People walk about near our measuring robot at night, so its mast needs a red mark just below the sensor head, visible from every side. It is clamped between a 54 mm square plastic neck and the head, a 50 mm plastic cube.

Datum: the mast's axis.

- Four M3 x 20 screws on a 26 mm circle, at 45° to the sides. They come up through 6 mm of neck into threads 10 mm deep in the cube.
- A 3 mm dowel at y = 16 stands 9 mm out of the cube and enters a hole 4.5 mm deep in the neck.
- An O-ring, 41 x 2.5 mm, presses on each face.
- Five thin leads pass through a 14 mm way in neck and cube. They should rub on plastic only.

Rain and sun. We build ten a year.

The mark is also part of the seal, so it needs two flat, hard faces for the O-rings. I use 5052-H32 sheet, laser cut and anodised red, since the colour can't flake off under a ring.

Thickness follows from the dowel and the screws. At 5 mm the dowel goes 4 mm into its 4.5 mm hole, and the screws 9 mm into their 10 mm threads. At 4 mm the dowel would strike the bottom.

The band is 55 mm square. It stands 0.5 mm proud of the neck and 2.5 mm proud of the cube, and its edge shows on all four sides.

The middle hole is 18 mm, 2 mm back from the leads' way all round, so no lead meets metal. The screw holes are 3.4 mm and the dowel's is 3.3 mm. They are smaller than the sheet is thick, so they are drilled in a jig.

The part in FreeCAD (millimetres):

```python
"""Red band."""

import math

import FreeCAD as App
import Part
from FreeCAD import Vector

CLEAR = {3: 3.4, 4: 4.5, 5: 5.5, 6: 6.6, 8: 9}
BAND_W = 55
BAND_T = 5
HEAD_PCD = 26
HEAD_WAY = 14
DOWEL_D = 3
DOWEL_Y = 16


def head_holes(way):
    """Cable way and screw holes under the cube."""
    holes = [Part.makeCylinder(way / 2, BAND_T)]
    for i in range(4):
        a = math.radians(45 + 90 * i)
        pos = Vector(HEAD_PCD / 2 * math.cos(a), HEAD_PCD / 2 * math.sin(a), 0)
        holes.append(Part.makeCylinder(CLEAR[3] / 2, BAND_T, pos))
    return holes


band = Part.makeBox(BAND_W, BAND_W, BAND_T, Vector(-BAND_W / 2, -BAND_W / 2, 0))
band = band.makeFillet(1, [e for e in band.Edges if e.BoundBox.ZLength > BAND_T / 2])
holes = head_holes(HEAD_WAY + 4)  # the leads touch only the plastic above and below
holes.append(Part.makeCylinder(DOWEL_D / 2 + 0.15, BAND_T, Vector(0, DOWEL_Y, 0)))
band = band.cut(holes)

result = band
Part.show(result)
```
